On each side of a home power rack, one part ties the heads of three posts together and carries two cable pulleys. Distances run back from the front post's centre; heights from the floor.

- Front and middle posts, 50 × 50, at 0 and 360; they are bolted to lugs under this part, whose underside is at 2010.
- Rear upright, 70 across × 50, at 710, ends at 1695. A spigot 65 wide stands 80 mm out of it, with an M10 cross bolt, front to back, at 1757.
- A 25 mm guide rod rises into the part at 205 and is drawn up by an M10 screw in its end.
- Pulley supports, 40 mm long, stand on top at −10 and 456. The 5 mm cable drops at −53, and between 499 and 505.
- A pull-up frame is bolted to the inner side by M10 bolts at 55 and 165: 662 N down.
- 3,000 a year, indoors.

One bent tube does the work of a beam, a corner and the top of the rear post, with no mitre to weld. I take S235 tube, 70 × 50 × 2: its 66 mm inside slips over the 65 mm spigot. The pull-up load bends it with 662 × 110 × 250 / 360 = 51 N·m, or 7 MPa on 7750 mm³, so a thin wall will do.

The bend has a 150 mm centre-line radius, three times the tube's height, and starts at 560, behind every hole in the level part. The front end stops at −32: enough for the pulley support, and 18 mm short of the cable.

The rod's hole is 25.5 mm below but only 11 mm above, so the rod's end bears on the top wall. A 20 mm hole at 501.5 passes the leaning cable. The pull-up bolts get 14.35 mm holes for welded-in spacer tubes, as a tightened bolt would crush 2 mm walls. Drilled in a jig, then powder coated.

CAD program (CadQuery, mm):

```python
"""Top beam. y runs back from the front post's centre; z = 0 is the centre line of the level part, 2035 above the floor."""

import cadquery as cq

POST, WIDE, WALL = 50, 70, 2
HALF = POST / 2
WELD_FIT = 0.35
BOLT_HOLE = 11
BAR_HOLE = 25.5
CABLE_HOLE = 20
CRUSH_HOLE = 14 + WELD_FIT
ROD_Y = 205
REAR_Y = 710
BEAM_Z, BEAM_FRONT, BEAM_R, JOINT_Z = 2035, -32, 150, 1695
JOINT_BOLT = 62
ARCH_Y = 110
ARCH_BOLT = 55
LARGE = 96
CABLE = 5
GROOVE = 5
TOP_PULLEYS_Y = (-10, 456)


def bent(w, h, r):
    """A solid bar with rounded corners along the beam's centre line."""
    route = (
        cq.Workplane("YZ")
        .moveTo(BEAM_FRONT, 0)
        .lineTo(REAR_Y - BEAM_R, 0)
        .tangentArcPoint((REAR_Y, -BEAM_R), relative=False)
        .lineTo(REAR_Y, JOINT_Z - BEAM_Z)
    )
    section = cq.Sketch().rect(w, h).vertices().fillet(r)
    return cq.Workplane("XZ", origin=(0, BEAM_FRONT, 0)).placeSketch(section).sweep(route)


beam = bent(WIDE, POST, 2 * WALL).cut(bent(WIDE - 2 * WALL, POST - 2 * WALL, WALL))

arch_holes = (
    cq.Workplane("YZ")
    .pushPoints([(ARCH_Y + d, 0) for d in (-ARCH_BOLT, ARCH_BOLT)])
    .circle(CRUSH_HOLE / 2)
    .extrude(WIDE, both=True)
)
joint_hole = (
    cq.Workplane("XZ", origin=(0, REAR_Y, JOINT_Z + JOINT_BOLT - BEAM_Z))
    .circle(BOLT_HOLE / 2)
    .extrude(POST, both=True)
)
rod_hole = cq.Workplane("XY", origin=(0, ROD_Y, 0)).circle(BOLT_HOLE / 2).extrude(POST, both=True)
bar_hole = cq.Workplane("XY", origin=(0, ROD_Y, -HALF)).circle(BAR_HOLE / 2).extrude(HALF)
cable_hole = (
    cq.Workplane("XY", origin=(0, TOP_PULLEYS_Y[1] + LARGE / 2 - GROOVE + CABLE / 2, 0))
    .circle(CABLE_HOLE / 2)
    .extrude(POST, both=True)
)  # the cable leans back in it

result = beam.cut(arch_holes).cut(joint_hole).cut(rod_hole).cut(bar_hole).cut(cable_hole)
```
